- Main plate of a 10-inch quadcopter: the arms are clamped under it and the electronics stand on it.
- Datum: aircraft centre, x forward, y left, in mm.
- Arm screws, M3, driven from below into this plate: (±32.5, ±23) and (±34.5, 0). They set the arms' angles, so the axis of each one's seat in this plate must lie in a zone 0.1 across.
- Board screws, M3, also held here and running on upward: (±15.25, ±15.25). The lower board needs air from below.
- Posts 5 across on top, M3 screws from below: (-104.5, ±12.5), (±42.7, ±12), (83.5, ±19).
- Transmitter centred at x = -74: M2 on a 20 square, or M3 on a 30.5 square.
- Two upright camera plates with tabs 12 × 2 at (84.5, ±10.5).
- Stay out of the rotor discs, radius 127 about (±129.5, ±150.5).
- Each motor lifts 38 N, 160 from its outer arm screw.
- Damp, dust, crashes; weight counts. 5,000 a year.

Each arm brings 38 N × 0.16 m = 6.1 N m into its screws, so the plate must be stiff and hold threads firmly. I laser-cut it from 3 mm 7075-T6.

Three millimetres is thin for M3 threads that get undone for repairs. The ten arm and board screws therefore run into steel press nuts. Their flanges sit on top, so a screw pulled from below seats the nut harder. The seats are 4.5 mm and reamed, because a laser edge is too rough for a press fit. Six of these nuts locate the arms: 0.1 mm between an arm's two nuts, 23 mm apart, swings its motor about 0.6 mm toward the next propeller. A reamer follows the hole it finds, so the laser leaves the seats out and a CNC mill spots, drills and reams them in one clamping.

The outline swells to about 59 mm over the outer arm screws, which supports the full 9 mm nut flanges, and narrows elsewhere. It stays clear of the discs.

A diamond window in the middle feeds air to the lower board; the other windows save weight. The camera slots have 0.2 mm of play and relieved corners, so square tabs go right in. Post holes and the transmitter's M3 holes are 3.2 mm, its M2 holes 2.2 mm.

The model, in CadQuery:

```python
"""Deck."""

import cadquery as cq

SIDES = (1, -1)  # left, right
CORNERS = ((1, 1), (1, -1), (-1, -1), (-1, 1))  # front left, front right, rear right, rear left
DECK_T = 3
CHEEK_T = 2
M2_HOLE = 2.2
M3_HOLE = 3.2
TAIL_POST, MID_POST, NOSE_POST = (-104.5, 12.5), (42.7, 12), (83.5, 19)
ARM_BOLT = (32.5, 23)
KEY_BOLT_X = 34.5  # in the notch between two arm roots
STACK = 30.5  # standard board pattern, M3
VTX_X, VTX_PATTERN = -74, 20  # standard transmitter pattern, M2
NUT_HOLE = 4.5
END_POSTS = [(x, s * y) for x, y in (TAIL_POST, NOSE_POST) for s in SIDES]
MID_POSTS = [(a * MID_POST[0], b * MID_POST[1]) for a, b in CORNERS]
ARM_BOLTS = [(a * ARM_BOLT[0], b * ARM_BOLT[1]) for a, b in CORNERS] + [(s * KEY_BOLT_X, 0) for s in SIDES]
STACK_BOLTS = [(a * STACK / 2, b * STACK / 2) for a, b in CORNERS]
VTX_BOLTS = [(VTX_X + a * VTX_PATTERN / 2, b * VTX_PATTERN / 2) for a, b in CORNERS]
VTX_SPARE_HOLES = [(VTX_X + a * STACK / 2, b * STACK / 2) for a, b in CORNERS]
DECK_EDGE = [(-107, 6, 2), (-110.5, 9, 2), (-110, 14.5, 3), (-105.5, 17.8, 3), (-101, 16.8, 2), (-97, 21, 3), (-91.8, 23.3, 2), (-82.5, 15, 2),
             (-65.5, 15.4, 2), (-58, 22.4, 2), (-48.5, 22.7, 4), (-31.5, 30, 4), (-13, 21.3, 6), (13, 21.3, 6), (31.5, 30, 4), (48.5, 21.7, 6),
             (78, 19.5, 2), (82.5, 24.6, 3), (98, 20.5, 12), (102, 11, 1.5), (96, 7, 3)]
DECK_WINDOWS = [[(54.5, 13, 1), (61, 2.5, 1), (68, 2.5, 1), (70.5, 6, 1), (67.5, 13, 1)],
                [(-62, 1.5, 1), (-50, 1.5, 1), (-52, 7, 1), (-62, 7, 1)],
                [(-101.5, 1.5, 1), (-93, 1.5, 1), (-93, 7, 1), (-99.5, 7, 1)]]
CENTRE_WINDOW = [(-9, 0, 2), (0, 9, 2), (9, 0, 2)]  # lets air to the speed controller
CAMERA_W = 19  # standard micro camera bay
CHEEK_Y = (CAMERA_W + CHEEK_T) / 2
DECK_TABS = [(84.5, 12)]
TAB_PLAY, RELIEF_D = 0.2, 1.2


def outline(corners):
    """A closed wire from corners (x, y, radius)."""
    face = cq.Face.makeFromWires(cq.Wire.makePolygon([cq.Vector(x, y, 0) for x, y, _ in corners], close=True))
    for x, y, r in corners:
        if r:
            corner = min(face.Vertices(), key=lambda v: (v.Center() - cq.Vector(x, y, 0)).Length)
            face = face.fillet2D(r, [corner])
    return face.outerWire()


def flipped(corners):
    return [(x, -y, r) for x, y, r in corners]


def whole(half):
    """The left half of an outline, completed by the right."""
    return half + [c for c in flipped(half)[::-1] if c[1]]


def pairs(windows):
    return [outline(side) for window in windows for side in (window, flipped(window))]


deck = (
    cq.Workplane("XY")
    .newObject([outline(whole(DECK_EDGE)), *pairs(DECK_WINDOWS), outline(whole(CENTRE_WINDOW))])
    .toPending()
    .extrude(DECK_T)
    .faces(">Z")
    .workplane(origin=(0, 0, 0))
)

# Slots for the camera plates' tabs, with relieved corners.
for x, length in DECK_TABS:
    places = [(x, s * CHEEK_Y) for s in SIDES]
    slot_l, slot_w = length + TAB_PLAY, CHEEK_T + TAB_PLAY
    deck = (
        deck.pushPoints(places)
        .rect(slot_l, slot_w)
        .cutBlind(-DECK_T)
        .pushPoints(places)
        .rect(slot_l - RELIEF_D / 2, slot_w - RELIEF_D / 2, forConstruction=True)
        .vertices()
        .hole(RELIEF_D)
    )

result = (
    deck.pushPoints(ARM_BOLTS + STACK_BOLTS)
    .hole(NUT_HOLE)
    .pushPoints(END_POSTS + MID_POSTS + VTX_SPARE_HOLES)
    .hole(M3_HOLE)
    .pushPoints(VTX_BOLTS)
    .hole(M2_HOLE)
)
```
